A levelling link on a robot arm swings on a pin at each end, and each pin stands out from a cast lug on one side only. Take the lug's face as zero. Below it the lug has a 50 mm bore 81 deep, with an M16 thread 25 long beyond. One lug is ductile iron, the other cast aluminium with a yield of about 165 to 185 MPa.

Above the face, two spacers and the inner rings of two taper roller bearings, bore 50, fill the height from 0 to 57. They must be clamped together endwise against the lug. A cover closes the room at 64, and between 57 and 64 there is space 70 across. The worst load is 116 kN across the pin, centred 35 above the face, as the link rocks back and forth. The joint is greased for life. Eighty pins a year.

The pin is a short cantilever, so bending at the lug's face decides. The moment is 116 kN x 35 mm = 4.06 kN m. On a 50 mm pin with a 17.5 mm hole that gives 4.06e6 / 12,090 = 336 MPa. I turn it from 42CrMo4, bought quenched and tempered, which yields at around 650 at this size.

One M16 screw runs through the hole into the lug. It pulls a 60 mm head, 4 thick, down on the upper bearing ring and clamps the whole stack. The screw's head sinks into a 26 mm counterbore and ends at 62, 2 mm under the cover.

The shank goes 79 into the bore, 2 short of its floor, so the clamp force lands on the rings. Over that length the edge pressure at the bore's mouth comes to about 195 MPa; with 39 it would be 560. In the aluminium lug 195 is slightly over yield at the very edge. The clamped spacer takes part of the moment, but I would inspect that mouth after the first load test.

The model, in build123d:

```python
"""Link pin."""

from functools import cache
from build123d import *

LINK_BEARING = (50, 80, 20, 15.5, 20)  # 32010
EYE_CUPS = (33, 37)
PIN_COLLAR = 60
PIN_HEAD = 61
PIN_SCREW_SEAT = 46
LINK_SPIGOT = 81


def turned(profile):
    """A solid of revolution about z from (radius, z) corners."""
    with BuildPart() as piece:
        with BuildSketch(Plane.XZ):
            Polygon(*profile, align=None)
        revolve(axis=Axis.Z)
    return piece.part


PIN_CONES = (EYE_CUPS[0] - LINK_BEARING[2], EYE_CUPS[1] + LINK_BEARING[2])
_pin = (LINK_BEARING[0] - 0.02) / 2


def link_pin_profile(spigot):
    return [(8.75, 2 - spigot), (_pin - 1, 2 - spigot), (_pin, 3 - spigot), (_pin, PIN_CONES[1]), (PIN_COLLAR / 2, PIN_CONES[1]), (PIN_COLLAR / 2, PIN_HEAD - 0.5), (PIN_COLLAR / 2 - 0.5, PIN_HEAD),
            (13, PIN_HEAD), (13, PIN_SCREW_SEAT), (8.75, PIN_SCREW_SEAT)]


@cache
def make_link_pin():
    return turned(link_pin_profile(LINK_SPIGOT))


result = make_link_pin()
```
